- Closes the underside of one cabinet bay against dirt and carries an air distributor.
- Datum: near left inner corner of the bay, x across, y along. The opening is 630 x 1,420 between 50 mm square steel tubes, and one more crosses it from y = 740 to 790; all are flush underneath.
- Foot pads, 50 square, sit under the corner posts and touch the opening's corners.
- Two 20 mm lift shafts pass down through the left tube at x = -25, y = 503 and 645.
- Distributor: 0.5 kg plus hoses, stands on the floor, two M6 screws at x = 470, y = 430 and 590.
- Cable grommet for a 40 mm hole in 2 mm sheet at (100, 690).
- Dry hall; hands reach the edges.
- 12 a year.

The floor carries little, so it is a flat laser-cut sheet of DC01, 2 mm thick to suit the grommet. It is welded under the tubes and powder coated with the frame.

It measures 650 x 1,440 and laps 10 mm under each tube around the opening. The lift shafts limit that lap: their near side is 15 mm from the tube's inner edge, so 5 mm stays free. A 15 mm lap would touch them.

The foot pads would foul the corners. Each corner has a 13 mm square notch, which leaves 3 mm to the pad on both sides. It also leaves a 3 mm square hole into the bay at each corner, which sealant fills after coating. An 18 mm notch would leave an 8 mm square hole there and let dirt in.

The distributor gets two 6.6 mm holes, and the grommet its 40 mm hole. The outer edges are broken 0.3 mm for the hands that reach under the cabinet.

The model, in FreeCAD:

```python
"""Near floor. x counts from the left tube's outer side, 50 left of the bay's corner; y counts from that corner, z from the underside."""

import FreeCAD as App
import Part
from FreeCAD import Vector

Z = Vector(0, 0, 1)


def span(half, middle=0):
    return middle - half, middle + half


def grid(x, y, z):
    """Every point that the given values, or lists of values, make."""
    xs, ys, zs = (v if isinstance(v, (list, tuple)) else [v] for v in (x, y, z))
    return [Vector(a, b, c) for a in xs for b in ys for c in zs]


CLEAR = {3: 3.4, 4: 4.5, 5: 5.5, 6: 6.6, 8: 9, 10: 11, 12: 13.5}
EDGE_BREAK = 0.3  # on cut edges that a hand meets
WIDTH = 730
TUBE = 50
SKIN = 2
SEAM_Y, FAR_BAY = 1520, 840  # the two halves of the frame meet at SEAM_Y
FLOOR_LAP = 10
PORT_D = 40
FLOOR_PORT = (150, FAR_BAY - 150)
DISTRIBUTOR_AT = (520, 560)
DISTRIBUTOR_SCREWS = grid(0, span(80), 0)


def block(x, y, z):
    return Part.makeBox(x[1] - x[0], y[1] - y[0], z[1] - z[0], Vector(x[0], y[0], z[0]))


def moved(points, x=0, y=0, z=0):
    return [p + Vector(x, y, z) for p in points]


def drilled(shape, points, way, d, depth):
    return shape.cut([Part.makeCylinder(d / 2, depth, p, way) for p in points])


def break_edges(shape):
    """Every edge of the lowest and highest faces of a flat blank."""
    faces = sorted(shape.Faces, key=lambda f: f.CenterOfMass.z)
    return shape.makeChamfer(EDGE_BREAK, faces[0].Edges + faces[-1].Edges)


def floor_sheet(length):
    """It laps under the bottom rails, 3 clear of the foot pads; sealant fills the holes left at the corners."""
    sheet = block((TUBE - FLOOR_LAP, WIDTH - TUBE + FLOOR_LAP), (-FLOOR_LAP, length + FLOOR_LAP), (0, SKIN))
    for x in ((0, TUBE + 3), (WIDTH - TUBE - 3, WIDTH)):
        for y in ((-TUBE, 3), (length - 3, length + TUBE)):
            sheet = sheet.cut(block(x, y, (0, SKIN)))
    sheet = break_edges(sheet)
    return drilled(sheet, [Vector(*FLOOR_PORT, 0)], Z, PORT_D, SKIN)


sheet = floor_sheet(SEAM_Y - 2 * TUBE)
sheet = drilled(sheet, moved(DISTRIBUTOR_SCREWS, DISTRIBUTOR_AT[0], DISTRIBUTOR_AT[1] - TUBE), Z, CLEAR[6], SKIN)

result = sheet
Part.show(result)
```
